Ten driven rollers, 60 mm in diameter, need a side member at each end of their axles to make a conveyor 1287 mm long, on which 20 kg cartons must be kept from sliding off sideways. From the robot's end, the axles are held by M8 screws at 170 mm and then every 119.1 mm, and legs of 38 mm square tube stand below at 202 and 1067 mm, their centres 20 mm in from the outer face. On one side a chain cover is screwed on top with M5 at 287, 512, 802 and 1102 mm, 25 mm in from the outer face, and on the other a control box hangs underneath from the first two of these places; each axle end brings 100 N, and 240 members are needed a year.

Both sides can be the same piece if one is turned over. That asks for a section that is alike above and below the axles, so I fold a channel, 112 mm high with 45 mm flanges, from 3 mm S235, and put the ten 9 mm axle holes at mid-height. The four M5 places are in one flange only: it lies on top for the cover and underneath for the control box.

The channel opens toward the rollers. Its upper flange stands 26 mm above them, and so guides the cartons on the side without the chain cover. The lower one is wide enough for a 38 mm leg to be welded under it, though its flat begins only 6 mm in from the outer face. The leg's outer wall so stands under the bend, with a gap of up to 2.8 mm, and a cross tie between the legs covers the inner wall, so the leg is welded along the two sides that run across the flange.

Strength is no question: the seven axles between the legs bring 700 N over 865 mm, which gives 76 N m, or 4 MPa.

The M5 holes are 6.4 mm, for nuts pressed into the sheet. Laser and brake do all of it.

CAD program (FreeCAD, mm):

```python
"""Bed rail, as it lies on the chain cover's side; turned over, it is the other one. x = 1598 is the robot's end, y = 0 the conveyor's middle and z = 0 the axles' height."""

import FreeCAD as App
import Part
from FreeCAD import Vector

SHEET_11 = 3.04
CLEAR = {3: 3.4, 4: 4.5, 5: 5.5, 6: 6.6, 8: 9, 10: 11, 12: 13.5, 16: 17.5}
CLINCH = {4: 5.4, 5: 6.4}  # holes for self-clinching nuts
BED_X0 = 1598
BED_X1 = 2885
BED_W = 560
BED_H = 112
BED_FLANGE = 45
BED_R = 3
ROLLERS = 10
ROLLER_X = 1768
CHAIN_PITCH = 9.525
ROLLER_PITCH = 12.5 * CHAIN_PITCH
ROLLERS_X = [ROLLER_X + ROLLER_PITCH * k for k in range(ROLLERS)]
FLANGE_HOLES_X, FLANGE_HOLES_Y = (1885, 2110, 2400, 2700), 255
BED_IN = BED_W / 2 - SHEET_11


def rounded_block(y0, y1, h, r):
    """A block along the bed, from -h to h in height, with its two long edges at y1 rounded."""
    block = Part.makeBox(BED_X1 - BED_X0, y1 - y0, 2 * h, Vector(BED_X0, y0, -h))
    edges = [
        e for e in block.Edges
        if abs(e.CenterOfMass.y - y1) < 0.001 and abs(abs(e.CenterOfMass.z) - h) < 0.001
    ]
    return block.makeFillet(r, edges)


y, h = BED_W / 2, BED_H / 2
outside = rounded_block(y - BED_FLANGE, y, h, BED_R + SHEET_11)
inside = rounded_block(y - BED_FLANGE, BED_IN, h - SHEET_11, BED_R)
rail = outside.cut(inside)

holes = [
    Part.makeCylinder(CLEAR[8] / 2, SHEET_11 + 2, Vector(x, BED_IN - 1, 0), Vector(0, 1, 0))
    for x in ROLLERS_X
]
holes += [
    Part.makeCylinder(CLINCH[5] / 2, h + 1, Vector(x, FLANGE_HOLES_Y, 0))
    for x in FLANGE_HOLES_X
]

result = rail.cut(holes)
Part.show(result)
```
